Six weights and an anode have to hang under the pressure tube of an underwater vehicle. This part carries them. While the four formers are being glued to the tube, it also holds them square.

Zero is the bow housing's aft face; the tail housing starts at +630. The formers have flat pads 81.24 mm below the axis, with one M4 thread each at +25, +321, +505 and +595. The weights are 0.32 kg each and centred at +110, +192, +274, +369, +457 and +550. Each has a 27 mm wide groove along it and two M4 threads 40 mm apart. The anode, 0.06 kg, is at +52, with M4 threads 20 mm apart.

Below lies a plastic cover, flat inside at 86 mm from the axis. It needs M4 fixings at +12, +151, +233, +413, +496 and +618. Sea water; 20 a year.

Between the pads and the cover there are 4.76 mm, which a flat strip of 6061 plate fills exactly. It is laser-cut, then drilled in a jig: its holes space the formers, and its flat face squares them.

The strip is 25 mm wide, which leaves 1 mm each side in the weights' grooves, and 618 mm long. Eighteen countersunk M4 holes take the screws for formers, weights and anode. Their heads lie 0.8 mm under the face, so the cover rests on metal and not on screws. Six tapped M4 holes hold the cover.

The longest span is 296 mm, with three weights and the anode on it, or 10 N. Spread out, that bends the strip with 10 × 296/8 = 370 N mm. At a countersink 14.4 mm of width is left, so the stress is about 6.8 MPa. A knock of ten times gravity still stays at 68.

The part in CadQuery (millimetres):

```python
"""Ballast rail.

y runs aft from the strip's fore end, which lies at +6; z runs down from the formers' pads.
Stations count from the vehicle's nose tip, 310 mm ahead of the bow housing's aft face.
"""

import cadquery as cq

CLEAR = {3: 3.4, 4: 4.5, 5: 5.5}
HEAD = 2.24  # ISO 10642 head over its thread
END_FORMERS = (335, 905)
RAIL_WIDE = 25
RAIL_T = 4.76
RAIL_ENDS = (316, 934)
RAIL_SINK = 0.8
WEIGHT_SCREWS = 40
WEIGHT_STATIONS = (420, 502, 584, 679, 767, 860)
KEEL_ANODE_STATION = 362
KEEL_ANODE_SCREWS = 20
BELLY_SCREWS = (322, 461, 543, 723, 806, 928)
HANDLE_STATION = 723
HANDLE_SCREWS = [(x, y) for y in (-92, 92) for x in (-19.5, 19.5)]
HANDLE_FORMERS = sorted({HANDLE_STATION + y for _, y in HANDLE_SCREWS})

FORMERS = sorted((*END_FORMERS, *HANDLE_FORMERS))
KEEL_PITCHES = {KEEL_ANODE_STATION: KEEL_ANODE_SCREWS, **dict.fromkeys(WEIGHT_STATIONS, WEIGHT_SCREWS)}
RAIL_SCREWS = sorted((*FORMERS, *(station + way * pitch / 2 for station, pitch in KEEL_PITCHES.items() for way in (-1, 1))))

rail = (
    cq.Workplane("XY")
    .box(RAIL_WIDE, RAIL_ENDS[1] - RAIL_ENDS[0], RAIL_T, centered=(True, False, False))
    .edges("|Z")
    .fillet(3)
    .faces(">Z")
    .workplane(origin=(0, 0, RAIL_T))
    .pushPoints([(0, station - RAIL_ENDS[0]) for station in RAIL_SCREWS])
    .cskHole(CLEAR[4], HEAD * 4 + 2 * RAIL_SINK, 90)
    .faces(">Z")
    .workplane(origin=(0, 0, RAIL_T))
    .pushPoints([(0, station - RAIL_ENDS[0]) for station in BELLY_SCREWS])
    .hole(4)
)

result = rail
```
